- Holds a 3.8 g lithium pouch cell under the circuit board of a small quadcopter, and keeps the board's copper and solder from the soft pouch.
- Datum: centre of the cell's upper face, which is 16 mm wide (x) and 15.2 mm long (y). The two edges along y are rounded to 1.5 mm, the front edge to 0.6 mm.
- The board lies flat above and ends 7.65 mm ahead of the datum.
- Behind the cell, battery leads are soldered into 0.8 mm holes centred at y 8.55, and the thermistor's 0.4 mm lead onto the board's underside at y 8.3; these must stay free.
- The charging socket's two solder tails stand 0.2 mm below the board at x 0 and 1.2, from y 7.4 to 8.4, and so reach over the cell's rear end.
- Height is scarce: whatever this part takes is added to the aircraft.
- Falls of 2 m onto a hard floor, cell warm from discharge.
- One per aircraft, 100,000 a year.

Fixing and insulating can be one piece: foam tape with adhesive on both faces, die cut. Screws or a strap would press on the pouch.

At 0.5 mm the foam evens out small bumps on the board and costs little height. The pad is 15 × 15 mm, nearly the whole face of the cell. The rounded edges leave a flat 13 mm wide, so close to 190 mm² really sticks, and the outer millimetre on each side still shields the pouch from the board. Its length also lets it be placed clear of the solder holes behind. Centred 0.4 mm behind the datum, it ends at y 7.9: past the cell's end at 7.6, so that it shields the pouch from the socket's tails, yet 0.25 mm short of the holes and 0.2 mm short of the thermistor's lead.

The corners are rounded to 1 mm, so that they do not lift when the liner is peeled off.

The part in CadQuery (millimetres):

```python
"""Cell pad. The origin is the centre of its lower face, and lies at y 0.4 from the datum on the cell."""

import cadquery as cq

PAD_T = 0.5
PAD_SIZE = (15, 15)
PAD_CORNER = 1

pad = (
    cq.Workplane("XY")
    .box(*PAD_SIZE, PAD_T, centered=(True, True, False))
    .edges("|Z")
    .fillet(PAD_CORNER)
)

result = pad
```
